Closes a micro servo from below, z 0 to 5.4. Datum: centre of the base, y toward the lead, z up.

- Middle case above: 12.2 x 22.7 outside. Its tongues reach 0.55 below the seam, outer faces at x ±5.5 and y ±10.75; the one at +y has a gap 3.7 wide in its middle for the wires.
- Four 1 mm screws at x ±4.7, y ±9.95, heads 1.9 across and 0.8 high; nothing may stand below z 0.
- Motor, y -6.05: 10 across x, 8 across y, rear face z 3.4, rear boss down to z 2.4. A foam pad, 2 mm thick when free, goes under the boss and works squeezed by 0.7.
- Circuit board: underside z 2.6, 9.2 wide, held only at the motor; its end toward the lead needs a stop against sagging.
- Three 1.2 mm wires leave side by side at +y, just under the seam, and must hold a 10 N pull.
- 200,000 a year, dry indoor use.

The pad sets the floor: 2.4 less 1.3 mm of squeezed foam puts it at z 1.1, which is also the wall thickness. ABS, injection moulded, parted at the rim.

The screw heads sink into corner seats 1 mm deep, leaving them 0.2 mm inside the base. Steps inside back those seats up, or only a thin neck would join each screw post to the floor. The motor is as wide as the room between the walls, so its outline is scooped out of them with 0.12 mm of play.

Rebates 0.7 mm deep take the tongues and leave 0.15 mm below them, so the seam closes first. Two ledges stand 0.25 mm under the board's free end.

The wires leave through a notch 3.7 mm wide and 1.2 deep. A ridge 0.25 mm high across it squeezes the insulation by a fifth. Whether that holds 10 N is for a pull test.

The model, in build123d:

```python
"""Bottom cover."""

from build123d import *

CASE_W, CASE_L, CASE_CORNER = 12.2, 22.7, 0.65
LOWER_SEAM = 5.4
WALL = 1.1
DRAFT = 0.5
EDGE = 0.2
INNER_EDGE, POST_BLEND = 0.3, 0.5
LEAD_IN, SMALL_LEAD_IN, BORE_LEAD_IN = 0.3, 0.15, 0.1
LAP_W = 0.55
LAP_H = 0.7
DECK = 16.5
DECK_UNDER = DECK - WALL
SCREW_PITCH_X = 9.4
SCREW_PITCH_Y = 19.9
SCREW_SEAT, SEAT_D, POST_D = 1, 2.2, 2.9
SCREW_CLEAR = 1.1
SCREWS = [(sx * SCREW_PITCH_X / 2, sy * SCREW_PITCH_Y / 2) for sx in (-1, 1) for sy in (-1, 1)]
OUTPUT_Y = CASE_L / 2 - CASE_W / 2
PIN_DISTANCE = 5.7
MOTOR_DISTANCE = 5.6
PIN_Y = OUTPUT_Y - PIN_DISTANCE
MOTOR_Y = PIN_Y - MOTOR_DISTANCE
MOTOR_D = 10
MOTOR_FLATS = 8
MOTOR_L = 12
MOTOR_PLAY = 0.12
RIB_W = 0.9
MOTOR_REAR = DECK_UNDER - MOTOR_L
BOARD_T = 0.8
LEDGE_Y, LEDGE_SPAN, LEDGE_GAP = 5.5, 8, 0.25
WIRE_D, NOTCH_W = 1.2, 3.7
GRIP_W, GRIP_H = 0.5, 0.25  # ridge in the notch
UP = (Align.CENTER, Align.CENTER, Align.MIN)
DOWN = (Align.CENTER, Align.CENTER, Align.MAX)


def level(z):
    return Plane.XY.offset(z)


def under(z):
    """The plane at height z that faces down."""
    return Plane((0, 0, z), x_dir=(-1, 0, 0), z_dir=(0, 0, -1))


def at_height(part, z):
    return part.edges().filter_by(lambda e: all(abs(e.position_at(t).Z - z) < 1e-4 for t in (0, 0.3, 1)))


def rims(part, z, d):
    """The round edges of diameter d at height z."""
    return at_height(part, z).filter_by(GeomType.CIRCLE).filter_by(lambda e: abs(2 * e.radius - d) < 1e-3)


def case_room(plane, width, length):
    """The inside of a case part, between its four screw posts."""
    with BuildSketch(plane) as room:
        Rectangle(width, length)
        with Locations(*SCREWS):
            Circle(POST_D / 2, mode=Mode.SUBTRACT)
        fillet(room.vertices(), POST_BLEND)
    return room.sketch


def motor_outline(plane, y=0.0, play=0.0):
    with BuildSketch(plane) as outline, Locations(Location((0, y), 90)):
        Circle(MOTOR_D / 2 + play)
        Rectangle(MOTOR_FLATS + 2 * play, 2 * MOTOR_D, mode=Mode.INTERSECT)
    return outline.sketch


room_w, room_l = CASE_W - 2 * WALL, CASE_L - 2 * WALL
with BuildPart() as cover:
    with BuildSketch(under(LOWER_SEAM)):
        RectangleRounded(CASE_W, CASE_L, CASE_CORNER)
    extrude(amount=LOWER_SEAM, taper=DRAFT)
    fillet(at_height(cover, 0), EDGE)
    extrude(case_room(under(LOWER_SEAM), room_w, room_l), amount=LOWER_SEAM - WALL, taper=DRAFT, mode=Mode.SUBTRACT)
    fillet(at_height(cover, WALL), INNER_EDGE)
    extrude(motor_outline(under(LOWER_SEAM), MOTOR_Y, MOTOR_PLAY), amount=LOWER_SEAM - MOTOR_REAR + MOTOR_PLAY, taper=DRAFT, mode=Mode.SUBTRACT)
    # Rebates for the middle case's tongues, flared at the rim
    for flare, depth, taper in ((0, LAP_H, 0), (BORE_LEAD_IN, BORE_LEAD_IN, 45)):
        with BuildSketch(under(LOWER_SEAM)):
            Rectangle(room_w + 2 * (LAP_W + flare), SCREW_PITCH_Y - POST_D - LEAD_IN + 2 * flare)
            Rectangle(SCREW_PITCH_X - POST_D - LEAD_IN + 2 * flare, room_l + 2 * (LAP_W + flare))
        extrude(amount=depth, taper=taper, mode=Mode.SUBTRACT)
    # Corner seats that sink the screw heads, backed by steps inside
    with BuildSketch(level(WALL)):
        with Locations(*SCREWS):
            Circle(SEAT_D / 2 + WALL)
        Rectangle(CASE_W - WALL, CASE_L - WALL, mode=Mode.INTERSECT)
    extrude(amount=SCREW_SEAT, taper=DRAFT)
    with BuildSketch():
        with Locations(*[(x + x / abs(x) * SEAT_D / 2, y + y / abs(y) * SEAT_D / 2) for x, y in SCREWS]):
            RectangleRounded(2 * SEAT_D, 2 * SEAT_D, SEAT_D / 2)
    extrude(amount=SCREW_SEAT, mode=Mode.SUBTRACT)
    with Locations(*SCREWS):
        Cylinder(SCREW_CLEAR / 2, LOWER_SEAM, align=UP, mode=Mode.SUBTRACT)
    chamfer(rims(cover, SCREW_SEAT, SCREW_CLEAR), SMALL_LEAD_IN / 2)
    # Ledges under the board's far end
    with BuildSketch(level(WALL)):
        with Locations((0, LEDGE_Y)):
            Rectangle(CASE_W - WALL, RIB_W)
            Rectangle(LEDGE_SPAN, RIB_W, mode=Mode.SUBTRACT)
    extrude(amount=MOTOR_REAR - BOARD_T - LEDGE_GAP - WALL, taper=DRAFT)
    # Notch for the lead
    with Locations((0, CASE_L / 2, LOWER_SEAM)):
        Box(NOTCH_W, 3 * WALL, WIRE_D, align=DOWN, mode=Mode.SUBTRACT)
    # Strain relief: a ridge squeezes the insulation by a fifth against the middle case's rim
    with BuildSketch(Plane.YZ):
        with Locations(((CASE_L - WALL) / 2, LOWER_SEAM - WIRE_D)):
            Trapezoid(GRIP_W, GRIP_H, 70, align=(Align.CENTER, Align.MIN))
    extrude(amount=NOTCH_W / 2, both=True)

result = cover.part
```
